Two fixed light beams tell a rotary stage that its table has turned too far. This part turns with the table and interrupts them.

Datum: table axis and underside, X toward the sensors at mid-travel.

- Two M2 threads in the table's underside at X 26.5, Y ±7
- Vertical beams at X 33.3, Y 1.8 and Y 8.6
- Each beam crosses a slot 2 mm high, centred 0.4 mm below the underside and closed at X 35.5
- Both beams lit within ±6°; one dark from 6° to the hard stop at 6.8°, at either end
- The base lies 4 mm below the underside; M2 cap heads need 2 mm of that
- 600 a year, no load but handling

Both limits come from the two edges of one notch, so a single laser cut fixes the flag's share of the angle between them. The spacing of the beams sets the rest: 0.1 mm there changes the angle by 0.17°. The edges lie at Y −1.7 and Y 12. Turned by 6°, each reaches its own beam. The notch starts at X 30.7, well inside the beams, and is open at the rim.

Beside the notch, the rear tooth is 2.6 mm wide. From 6° to the stop it moves only about 0.5 mm, so the beam stays dark.

Sheet of 0.8 mm in 304 stainless, tumbled and uncoated, lies flat on the table and runs with 0.6 mm above and below it in the slot. The outer radius of 35 mm stays 0.5 mm short of the slot's end. With the screw heads it takes 2.8 of the 4 mm available.

CAD program (build123d, mm):

```python
"""Flag. In the table's plan; z = 0 is its lower face, 0.8 below the table's underside."""

import math
from build123d import *

CLEAR = {1.6: 1.8, 2: 2.2, 2.5: 2.9}
FLAG_T, FLAG_IN, FLAG_OUT, FLAG_HALF_ANGLE, FLAG_REAR, FLAG_R = 0.8, 24.5, 35, 27, 14.6, 0.5
WINDOW_X, WINDOW_FRONT, WINDOW_REAR = 30.7, -1.7, 12
FLAG_SCREWS = [(26.5, -7), (26.5, 7)]

reach = math.tan(math.radians(FLAG_HALF_ANGLE)) * 2 * FLAG_OUT
with BuildPart() as flag:
    with BuildSketch():
        Circle(FLAG_OUT)
        Circle(FLAG_IN, mode=Mode.SUBTRACT)
        Polygon((0, 0), (2 * FLAG_OUT, -reach), (2 * FLAG_OUT, reach), align=None, mode=Mode.INTERSECT)
        with Locations((0, FLAG_REAR)):
            Rectangle(FLAG_OUT, FLAG_OUT, align=Align.MIN, mode=Mode.SUBTRACT)
        with Locations((WINDOW_X, WINDOW_FRONT)):
            RectangleRounded(FLAG_OUT, WINDOW_REAR - WINDOW_FRONT, FLAG_R, align=Align.MIN, mode=Mode.SUBTRACT)
        with Locations(*FLAG_SCREWS):
            Circle(CLEAR[2] / 2, mode=Mode.SUBTRACT)
    extrude(amount=FLAG_T)

result = flag.part
```
